Sixty of these sheets form the 30 mm long stator core of a servo motor, so 360,000 are needed a year. The core is held in an aluminium housing bored 68 H7, where it must stay tight up to 100 C and is guided in by a 3 mm pin that reaches inward to radius 32.7 mm; inside it turns an eight-pole magnet rotor of 40 mm at up to 4,500 rpm, with 0.5 mm of running gap. Twelve coils are wound in place, each round its own tooth, with 66 turns of 0.5 mm wire over a 0.25 mm liner, by a needle that needs 2 mm between neighbouring coils.

Eight poles at 4,500 rpm make the field alternate at 300 Hz, so the core is made of 0.5 mm electrical steel. A progressive die stamps the sheets and joins them: six half-sheared pegs of 1.5 mm press into 1.48 mm pits. They lie behind the teeth, clear of the slots. If every sheet had pegs, each core would also lock to the one stamped before it. So in the first sheet of each sixty the die pierces six 1.48 mm holes right through instead of forming pegs, with punches that a counter brings in at every sixtieth stroke; the second sheet's pegs press into these holes. The model draws the other 59 sheets, and this one when FIRST is set to True.

The bore is 41 mm for the running gap. The outside is 68.1 mm, 0.07 to 0.1 mm over the housing's bore. Heating by 80 degrees loosens the fit by 11e-6 x 68 x 80 = 0.06 mm, so it stays tight. A notch 3.05 mm wide runs along the pin.

Each tooth is 5 mm wide and gathers 10.7 mm of the bore. The ring behind the slots carries at most 0.58 of a tooth's peak flux, so it needs 2.9 mm to match. It has 3.5, except between the notch and the corners of the two slots beside it: 2.7 mm is left there, and the flux in these two short necks is 6% denser than in a tooth. Slot mouths of 2.2 mm let the needle through.

The model, in CadQuery:

```python
"""Stator lamination."""

import math
import cadquery as cq

BORE_D = 68  # H7: the housing's bore
SLOTS = 12
SHEET_T = 0.5
STATOR_D, STATOR_BORE = BORE_D + 0.1, 41  # shrunk into the housing: 0.07 to 0.1 tight, and still tight at 100 C
PIN_NOTCH = (3.05, 1.5)
INTERLOCK_D, INTERLOCK_PIT, INTERLOCK_H = 1.5, 1.48, 0.25  # half-sheared pegs, by which the dies join the sheets into packs
STATOR_INTERLOCK_R = 32.2
FIRST = False  # True for the first sheet of each core: holes right through and no pegs, so that it stays free of the core before
TOOTH_W, TOOTH_NECK, TOOTH_TIP = 5, 21.8, 21.3
SLOT_FLOOR, SLOT_MOUTH, SLOT_R = 30.2, 2.2, 0.7


def polar(r, degrees):
    return r * math.cos(math.radians(degrees)), r * math.sin(math.radians(degrees))


TOOTH_ANGLES = [360 / SLOTS * k for k in range(SLOTS)]
STATOR_INTERLOCKS = [polar(STATOR_INTERLOCK_R, a) for a in TOOTH_ANGLES[::2]]


def circles(d, spots, z=0):
    return cq.Workplane("XY", origin=(0, 0, z)).pushPoints(spots).circle(d / 2)


def slot_corners():
    """Half a slot that lies along +x: the corner of its mouth, where the tooth's flank begins, and the corner at its floor."""
    half = math.radians(180 / SLOTS)
    flank = lambda u: (u * math.cos(half) + TOOTH_W / 2 * math.sin(half), u * math.sin(half) - TOOTH_W / 2 * math.cos(half))
    return (TOOTH_TIP, SLOT_MOUTH / 2), flank(TOOTH_NECK), flank((SLOT_FLOOR - TOOTH_W / 2 * math.sin(half)) / math.cos(half))


def slot_outline():
    half = [(STATOR_BORE / 2 - 1, SLOT_MOUTH / 2), *slot_corners()]
    return half + [(x, -y) for x, y in half[::-1]]


def slots():
    slot = (
        cq.Workplane("XY")
        .polyline(slot_outline()[::-1])
        .close()
        .extrude(SHEET_T)
        .edges("|Z")
        .filter(lambda e: abs(e.Center().y) > SLOT_MOUTH)
        .fillet(SLOT_R)
        .val()
    )
    return cq.Workplane("XY").polarArray(0, 180 / SLOTS, 360, SLOTS).eachpoint(lambda loc: slot.moved(loc))


def pin_notch():
    return (
        cq.Workplane("XY")
        .center(0, -STATOR_D / 2)
        .rect(PIN_NOTCH[0], 2 * PIN_NOTCH[1])
        .extrude(SHEET_T)
        .edges("|Z")
        .fillet(0.3)
    )


sheet = (
    cq.Workplane("XY")
    .circle(STATOR_D / 2)
    .circle(STATOR_BORE / 2)
    .extrude(SHEET_T)
    .cut(slots())
    .cut(pin_notch())
)
if not FIRST:
    sheet = sheet.union(circles(INTERLOCK_D, STATOR_INTERLOCKS).extrude(-INTERLOCK_H))
sheet = sheet.cut(circles(INTERLOCK_PIT, STATOR_INTERLOCKS, SHEET_T).extrude(-SHEET_T if FIRST else -INTERLOCK_H))

result = sheet
```
